We need a guard for the floor-sensor board of a small indoor waiter robot. It shades each sensor from stray light and takes knocks from mat edges and cables at 0.24 m/s.

Datum: centre of the board's underside, 17.4 mm above the floor.
- Board: 80 mm across, 22 mm fore and aft, 1.6 mm thick. It hangs from two M3-tapped pillars, 35 mm left and right of the datum, through 3.2 mm holes.
- Five infrared sensors, each 10.2 x 5.8 mm and 7 mm deep, hang below it, 12.5 mm apart, the middle one on the centreline, all 3 mm ahead of the datum.
- A row of soldered tails, 21 mm long and up to 2 mm deep, lies 4.3 mm behind the datum.

Keep 8 mm clear of the floor. Dry floors; 20 a year.

The guard has to reach below the sensors without dragging. At 8 mm deep it sets their faces back by 1 mm and still clears the floor by 9.4 mm.

Five narrow wells in one small block suit nylon powder printing: no tool for 20 pieces, and PA12 is tough enough to be knocked. Each well is 10.8 x 6.4 mm, 0.3 mm clear all round, which leaves 1.7 mm walls between neighbours to stop light crossing over. That takes nylon darkened with carbon black all through, as multi jet fusion gives: plain white PA12 this thin lets infrared through, and a black dye on its surface may do so too.

Front and rear edges are 45 degree ramps, 6 mm high, so a mat edge or cable slides under. A nose stands 3 mm ahead of the board and rises to its top face, so the board's front edge is never struck first.

Two M3 screws pass through guard and board into the pillars. Their heads sit in 6.4 mm counterbores with 4 mm of nylon above them, out of reach of the floor. A slot 2.5 mm deep clears the soldered tails.

The part in CadQuery (millimetres):

```python
"""Line shroud. Lies under the line board, and shades each sensor in a well of its own; its ramps meet a mat's edge or a cable before board and sensors do."""

import cadquery as cq

SIDES = (1, -1)  # the robot's left (+x), then its right
CLEAR = {3: 3.4, 4: 4.5, 5: 5.5, 6: 6.6}  # clearance holes by thread
PCB = 1.6
LINE_BOARD = (80, 22)
LINE_SPACER_X = 35
LINE_PITCH = 12.5
LINE_PLUG, LINE_HOLES = (0, 4.3), [(s * LINE_SPACER_X, 0) for s in SIDES]
LINE_SENSORS, TCRT = [(k * LINE_PITCH, -3) for k in range(-2, 3)], (10.2, 5.8, 7)  # TCRT5000, which reads from 0.2 to 15
SENSOR_INSET, SHROUD_NOSE, SHROUD_SEAT, NEST_PLAY = 1, 3, 4, 0.3  # each floor sensor lies back in its guard

half, depth = LINE_BOARD[1] / 2, TCRT[2] + SENSOR_INSET
nose, lip, ramp = -half - SHROUD_NOSE, -half - NEST_PLAY, depth - 2

result = (
    cq.Workplane("YZ")
    .polyline([(nose, PCB), (nose, ramp - depth), (nose + ramp, -depth), (half - ramp, -depth), (half, ramp - depth), (half, 0), (lip, 0), (lip, PCB)])
    .close()
    .extrude(LINE_BOARD[0] / 2, both=True)
    .copyWorkplane(cq.Workplane("XY"))
    .pushPoints(LINE_SENSORS)
    .rect(TCRT[0] + 2 * NEST_PLAY, TCRT[1] + 2 * NEST_PLAY)
    .cutBlind(-depth)
    .pushPoints(LINE_HOLES)
    .circle(CLEAR[3] / 2)
    .cutBlind(-depth)
    # for the socket's tails
    .pushPoints([LINE_PLUG])
    .slot2D(22, 4)
    .cutBlind(-2.5)
    .copyWorkplane(cq.Workplane("XY", origin=(0, 0, -SHROUD_SEAT)))
    .pushPoints(LINE_HOLES)
    .circle(6.4 / 2)
    .cutBlind(-depth)
)
```
